A sliding column is locked by a hand knob whose M10 stud presses on the corner of the inner tube; this part carries the knob's nut. The outer tube is square steel, 45 mm wide, with 5 mm corner radii and a 2 mm wall, and has an 11 mm hole through one corner. Measure from the tube's axis out through that corner. The stud's tip bears at 26.6 mm, and the knob's shoulder then stands at 51.6 mm. The nut is a hexagon weld nut, 16 mm across flats and 8 mm high. A hard twist of 5 Nm pushes the nut outward with about 2.5 kN. Tube and part are joined for good and painted together. One per machine, 1,500 a year.

A 2 mm tube corner can't hold a thread, so a small bridge stands astride it with the nut underneath. There the stud's push presses the nut against the bridge, not away from it. I laser-cut it from 4 mm S235 and fold it twice into a channel; it welds to tube and nut.

The legs are 24 mm apart inside, but the bends' 4 mm inner radii leave 16 mm of flat web, just the nut's width across flats. So the nut is welded with two flats facing the legs; turned the other way, its 18.5 mm corners would ride on the bends. The legs end where their inner edges just meet the tube's 45° flanks. The square-cut ends leave a natural groove outside for the weld.

The web's outer face is at 43 mm, 8.6 mm short of the knob's shoulder. The nut's lower face comes to 31 mm, 1.2 mm clear of the tube's rounded corner.

The channel is 46 mm long, with an 11 mm hole for the stud. The hole's edge is only 2.5 mm from the bends and would be pulled out of round in folding, so I laser it at 6 mm and drill it out to 11 mm once the channel is folded. Taken as a simple beam over 24 mm, 2.5 kN gives 15 Nm and about 160 MPa beside the hole, below the steel's 235.

CAD program (CadQuery, mm):

```python
"""Clamp saddle. A channel that stands astride the sleeve's corner."""

import math
import cadquery as cq

CLEAR = {3: 3.4, 4: 4.5, 5: 5.5, 6: 6.6, 8: 9, 10: 11, 12: 13.5}  # ISO 273 medium
SLEEVE_W = 45
SADDLE_L = 46
SADDLE_W = 24
SADDLE_T = 4
SADDLE_TOP = 43

foot = SLEEVE_W / math.sqrt(2) - SADDLE_W / 2
height = SADDLE_TOP - foot

inside = (
    cq.Workplane("XY", origin=(0, 0, foot))
    .box(SADDLE_W, SADDLE_L, height - SADDLE_T, centered=(True, True, False))
    .edges("|Y and >Z")
    .fillet(SADDLE_T)
)

result = (
    cq.Workplane("XY", origin=(0, 0, foot))
    .box(SADDLE_W + 2 * SADDLE_T, SADDLE_L, height, centered=(True, True, False))
    .edges("|Y and >Z")
    .fillet(2 * SADDLE_T)
    .cut(inside)
    .edges("|X and <Z")
    .fillet(2)
    .faces(">Z")
    .workplane(origin=(0, 0, SADDLE_TOP))
    .hole(CLEAR[10])
)
```
